- Passes a spring's force from inside a carabiner's gate to the frame, so that the gate swings shut.
- Datum: hinge axis; Y inward, Z along the gate's bore, gate shut.
- Frame: a notch of 1.25 mm radius, centred at Y 8, Z −0.7, in a tongue 6.5 mm thick. Between notch and bore stands the tongue's rounded eye, 6.75 mm in radius about the hinge.
- Gate: 9.5 mm bore on the Z axis, open below into a 6.8 mm fork. It swings 78° about the hinge.
- Spring: 9 mm outside, 6 mm inside; its lower end is at Z 17.8 when shut. Force 60 N shut, 131 N wide open.
- It is held by the spring alone and must rock freely at both ends, oiled, in wet and grit.
- 4,000 a year.

All the motion lies in one plane, so a flat part will do: 304 plate, 4 mm thick, laser cut, tumbled and passivated. It passes the 6.8 mm fork with room to spare.

The foot is a 2.3 mm round that rocks in the notch. The head is an 8.3 mm round, 17 mm away. Its section, 8.3 × 4 mm, measures 9.2 mm corner to corner, so it stays free in the 9.5 mm bore at any tilt, from 28° shut to 8° wide open. It is larger than the spring's 6 mm inside, so the end coil rests on its rim.

A straight stem would run into the tongue's eye. The stem is therefore crooked, about 1.2 mm off the line between foot and head. At 131 N that offset bends the 1.6 mm wide stem to about 95 MPa, plus 20 MPa of compression, a little over half of what annealed 304 bears.

CAD program (FreeCAD, mm):

```python
"""Pusher. Flat. Not in the brief's axes: the origin is the middle of the round foot, which lies along the tongue's notch; Y runs to the head, X away from the hinge. The spring sits on the round head, whatever the tilt."""

import FreeCAD as App
import Part
from FreeCAD import Vector

PUSHER_L, PUSHER_T, FOOT_D, HEAD_D = 17, 4, 2.3, 8.3
STEM_W, STEM_FROM, STEM_R, KNEE, KNEE_R = 1.6, -0.3, 0.5, (1.4, 3.7), 8  # crooked, to pass round the tongue's eye


def half_width(a, b):
    """Vector from the middle line a-b to the stem's left side."""
    along = (b - a).normalize()
    return Vector(-along.y, along.x, 0) * (STEM_W / 2)


start, knee, end = Vector(STEM_FROM, 0, 0), Vector(*KNEE, 0), Vector(0, PUSHER_L, 0)
lower, upper = half_width(start, knee), half_width(knee, end)
mitre = (lower + upper) * ((STEM_W / 2) ** 2 / (lower + upper).dot(lower))
down = Vector(0, 0, -PUSHER_T / 2)

outline = [start - lower, knee - mitre, end - upper, end + upper, knee + mitre, start + lower]
outline = [point + down for point in outline]
stem = Part.Face(Part.makePolygon(outline + outline[:1])).extrude(Vector(0, 0, PUSHER_T))

# the knee bends to the left, so its left side has the smaller radius
for corner, radius in ((knee + mitre, KNEE_R - STEM_W / 2), (knee - mitre, KNEE_R + STEM_W / 2)):
    edges = [edge for edge in stem.Edges if (edge.CenterOfMass - corner).Length < 1e-4]
    stem = stem.makeFillet(radius, edges)

foot = Part.makeCylinder(FOOT_D / 2, PUSHER_T, down)
head = Part.makeCylinder(HEAD_D / 2, PUSHER_T, Vector(0, PUSHER_L, 0) + down)

pusher = stem.multiFuse([foot, head]).removeSplitter()

# the corners where the stem meets the foot and the head
corners = [
    edge
    for edge in pusher.Edges
    if abs(edge.CenterOfMass.z) < 1e-4  # upright edges only
    and (
        0.1 < edge.CenterOfMass.y < FOOT_D / 2
        or PUSHER_L - HEAD_D / 2 < edge.CenterOfMass.y < PUSHER_L - 1
    )
]
pusher = pusher.makeFillet(STEM_R, corners)

result = pusher
Part.show(result)
```
